Customers of a lifter bolt small fittings of their own to its gripper, up to 1 kg each. The gripper's two strap rails are open channels whose walls are too low for that. This plate gives the fittings a place above the rail; 60 a year.

- The rail's outer wall is 32 mm high and 3 mm thick. Inside, the floor is 3 mm thick, with a bend of 4 mm radius.
- The wall has three holes for M4 screws, 38 mm apart, 20 mm above the rail's underside. The plate goes on the wall's inner face.
- The fittings use three M4 screws: one above the middle hole, 26 mm up, and one at 44 mm to each side, 37 mm up.
- Hands reach past it when straps are set.

For 1 kg a flat piece of 3.04 mm 304 is ample. It is laser cut in one go with all its holes, and nothing needs to be tapped or bent.

Inside the channel the lower edge is the tight spot. The bend begins 13 mm below the row of screws, so the plate ends 12 mm below it and lies flat on the wall. A longer one would ride up on the radius.

Above, it rises 46 mm from the row. That lifts the fittings' holes clear of the wall's top, which is only 12 mm up, and leaves 9 mm over the highest ones. The width of 108 mm leaves 10 mm beside the outer ones.

All six holes are 4.5 mm clearance holes, for screws with nuts. The corners are rounded to 6 mm for the sake of hands. The outline is symmetric, so one part fits both rails.

The model, in CadQuery:

```python
"""Rail end plate."""

import cadquery as cq

G30 = 3.04
CLEAR = {3: 3.4, 4: 4.5, 5: 5.5, 6: 6.6, 8: 9, 10: 11}
END_BOLTS = (-283, -245, -207)
END_PLATE = (108, 58)
END_HOLES = [(-44, 37), (0, 26), (44, 37)]

w, h = END_PLATE
plate = (
    cq.Workplane("YZ")
    .center(0, h / 2 - 12)
    .rect(w, h)
    .extrude(G30 / 2, both=True)
    .edges("|X")
    .fillet(6)
    .faces(">X")
    .workplane(origin=(0, 0, 0))
    .pushPoints([(y - END_BOLTS[1], 0) for y in END_BOLTS] + END_HOLES)
    .hole(CLEAR[4])
)

result = plate
```
